- In a two-finger gripper, the servo turns this link. It swings one finger and drives the opposite link.
- Datum: the servo's axis.
- Servo horn: ø20, four M3 threads on a 14 circle, with a central screw head ø5.5.
- Finger joint: 32 mm from the datum, on a bronze bush ø4.97 × 5.6 long.
- Opposite link: turns about an axis 28 mm away, at equal speed the other way.
- Travel: from 1° to 65° off the gripper's centreline.
- Space: between two plates 5.6 mm apart; the horn's face lies 0.3 mm inside the first. Nothing may rub, paint included.
- Torque: 0.8 N m rated, 2.3 N m at peak, half of it passed on to the opposite link.
- Dry room; 200 a year.

Equal speeds on 28 mm centres mean equal gears of 14 mm pitch radius. I take module 2 with 14 teeth. The link swings only 64°, or two and a half pitches, so a sector of five teeth is enough.

At peak the teeth pass 1.15 / 0.014 = 82 N. On a 5 mm thick tooth that is roughly 82 / (5 × 2 × 0.28) = 29 MPa, light enough for 6061-T6. Teeth, disc and an 8 mm wide arm are all one flat outline, so it is laser-cut from 5 mm sheet. The gaps are cut 0.25 mm wide of nominal, so that the teeth don't bind.

A laser edge is too rough to turn on, so the finger's hole is reamed to 5 mm. The horn's screws are countersunk just below the face, as the second plate is only 0.3 mm away. A 6 mm centre hole clears the horn's own screw.

CAD program (CadQuery, mm):

```python
"""Drive link."""

import math
import cadquery as cq

POSE = {"grip": 42}
CLEARANCE = {3: 3.4}
SUNK_HEAD, SUNK_BELOW = 2.24, 0.2  # a countersunk head's diameter in threads, and how far it lies under the face


def polar(radius, angle):
    return radius * math.cos(math.radians(angle)), radius * math.sin(math.radians(angle))


GEAR_MODULE, GEAR_TEETH, GEAR_PLAY, GEAR_TIP = 2, 14, 0.25, 15.8
LINK_L = 32
LINK_W = 8
LINK_T = 5
PIVOT_HOLE = 5
HORN_CIRCLE = 14
HORN_BORE = 6
HORN_THREAD = 3


def tooth_gap(module, teeth, angle, play):
    """The outline of one gap between involute teeth, about the x axis."""
    pitch = module * teeth / 2
    base, root, tip = pitch * math.cos(math.radians(angle)), pitch - 1.25 * module, pitch + 1.1 * module
    involute = lambda r: math.tan(math.acos(min(base / r, 1))) - math.acos(min(base / r, 1))
    half = lambda r: math.degrees((math.pi * module / 2 + play) / (2 * pitch) + involute(r) - involute(pitch))
    start = max(base, root)
    radii = [root] * (base > root) + [start + (tip - start) * k / 5 for k in range(6)]
    return [polar(r, -half(r)) for r in radii] + [polar(r, half(r)) for r in reversed(radii)]


def toothed_link(first_gap, gaps):
    """A link along y with a sector of teeth; first_gap counts in pitches from the line of centres."""
    pitch = 360 / GEAR_TEETH
    angles = [180 + POSE["grip"] + (first_gap + k) * pitch for k in range(gaps)]
    rim = [polar(3 * GEAR_TIP, angles[0] + (angles[-1] - angles[0]) * k / 4) for k in range(5)]
    sector = cq.Workplane("XY").polyline([(0, 0), *rim]).close().extrude(LINK_T / 2, both=True)
    gap = (
        cq.Workplane("XY")
        .polyline(tooth_gap(GEAR_MODULE, GEAR_TEETH, 20, GEAR_PLAY))
        .close()
        .extrude(LINK_T / 2, both=True)
    )
    body = (
        cq.Workplane("XY")
        .circle(GEAR_TIP)
        .extrude(LINK_T / 2, both=True)
        .intersect(sector)
        .union(cq.Workplane("XY").circle(GEAR_MODULE * (GEAR_TEETH / 2 - 1.25)).extrude(LINK_T / 2, both=True))
    )
    for angle in angles:
        body = body.cut(gap.rotate((0, 0, 0), (0, 0, 1), angle))
    arm = cq.Workplane("XY").center(0, LINK_L / 2).slot2D(LINK_L + LINK_W, LINK_W, 90).extrude(LINK_T / 2, both=True)
    return body.union(arm)


head = SUNK_HEAD * HORN_THREAD + 2 * SUNK_BELOW
link = (
    toothed_link(-3, 6)
    .faces(">Z")
    .workplane(origin=(0, 0, 0))
    .pushPoints([(0, LINK_L)])
    .hole(PIVOT_HOLE)
    .pushPoints([(0, 0)])
    .hole(HORN_BORE)
    .polarArray(HORN_CIRCLE / 2, 45, 360, 4)
    .cskHole(CLEARANCE[HORN_THREAD], head, 90)
)

result = link
```
